- Overload protection in the hand lever of a 32 kN hoist: it locks a fork to a tongue and must break before the hoist is harmed.
- Fork: 24 mm thick, 8.5 mm hole, 10.5 mm slot.
- Tongue: 10 mm thick, 8.6 mm hole, in the middle of the slot.
- The force across the pin at rated load is 19.7 kN in mid-stroke and 14.9 kN at the easiest end.
- It must hold 1.2 times the rating and break by twice the rating, anywhere in the stroke.
- The user replaces it on site with a hammer and a drift. It must not fall out in use.
- One fitted and one spare per hoist: 2,400 a year.

The two limits give a window: above 1.2 × 19.7 = 23.6 kN and below 2 × 14.9 = 29.8 kN. The tongue cuts the pin in two planes. Free-cutting brass C360 takes about 240 MPa in shear, so a diameter of 8.45 mm breaks at 2 × 56.1 × 240 = 27 kN, near the middle. Brass also turns quickly, and its stubs can be tapped out of the steel holes.

The pin is 23 mm long, so it stays inside the 24 mm fork. Its body slides into the 8.5 mm hole. Only the last 3 mm is knurled, to 8.55 mm, which holds it by a light press at one end. Both ends are chamfered 0.5 mm.

At rated load it already sees 176 MPa, close to its yield, so it is a wear part. The breaking load must be tested on each batch of bar.

The model, in OpenSCAD:

```openscad
// Shear pin. A push fit, knurled at one end.

$fn = 96;

LEAD = 0.5;
FORK_T = 24;
SHEAR_D = 8.5;
KNURL = 3;  // holds a shear pin so that a light tap drives it out
KNURL_RISE = 0.1;

SHEAR_PIN = SHEAR_D - 0.05;
SHEAR_LENGTH = FORK_T - 1;

r = SHEAR_PIN / 2;
knurl = SHEAR_PIN / 2 + KNURL_RISE / 2;
half = SHEAR_LENGTH / 2;

// A round piece on the z axis, from its [radius, z] outline.
module turned(outline) {
    rotate_extrude() polygon(outline);
}

turned([
    [0, -half],
    [r - LEAD, -half],
    [r, LEAD - half],
    [r, half - KNURL],
    [knurl, half - KNURL],
    [knurl, half - LEAD],
    [knurl - LEAD, half],
    [0, half],
]);
```
